Over each axle of an outdoor rover, cross-members join two 40 mm square steel rails whose inner faces are 230 mm apart, and each carries half of a flat-bottomed electronics box of about 5 kg. Measured from the member's middle, the box is held by M6 screws at 90 mm to either side, driven from above into a face level with the rails' tops. On half of the pieces two cable clips hang below, on M5 screws at 38 and 68 mm to one side. The suspension pushes and pulls the member lengthways with up to 2 kN, along a line 20 mm below its middle, in rain and mud; 40 are needed a year.

The member is a strut first and a shelf second, so I take the rails' own section: 40 x 40 x 2 mm S235 tube, sawn square to 230 mm and welded between them. That brings its top level with theirs. At a screw hole about 280 mm² of steel is left, and 2 kN gives only 7 MPa. Acting 20 mm below the middle, it also bends the tube with up to 40 N m; on a section modulus of about 3400 mm³ that adds 12 MPa. The 19 MPa in all is far below the 235 MPa at which S235 yields.

A 2 mm wall holds just two turns of an M6 thread, and the inside cannot be reached once the ends are welded. The top therefore has 9 mm holes for M6 rivet nuts, and the underside 7 mm holes for M5 ones. All pieces get the lower holes: where no clips hang, they drain the tube.

The part in OpenSCAD (millimetres):

```openscad
// Box bearer.

$fn = 96;

TUBE = 40;
TUBE_WALL = 2;
TUBE_R = 3;
RAIL_X = 135;
RAIL_IN = RAIL_X - TUBE / 2;
RIVET_NUT = [[5, 7], [6, 9]];  // hole by thread
CLIPS = [38, 68];
BOX_BOLT_X = 90;
SIDES = [1, -1];
eps = 0.01;

module rounded_square(w, r) {
    offset(r = r) square(w - 2 * r, center = true);
}

module box_section(w = TUBE, wall = TUBE_WALL) {
    difference() {
        rounded_square(w, TUBE_R);
        rounded_square(w - 2 * wall, TUBE_R - wall);
    }
}

// Holes down from the top face of the tube
module holes(d, xs, depth) {
    for (x = xs)
        translate([x, 0, TUBE / 2 - depth])
            cylinder(d = d, h = depth + eps);
}

difference() {
    rotate([90, 0, 90])
        linear_extrude(height = 2 * RAIL_IN, center = true)
            box_section();
    holes(lookup(6, RIVET_NUT), [for (s = SIDES) s * BOX_BOLT_X], 2 * TUBE_WALL);
    mirror([0, 0, 1])
        holes(lookup(5, RIVET_NUT), CLIPS, 2 * TUBE_WALL);  // for cable clips, or as drains
}
```
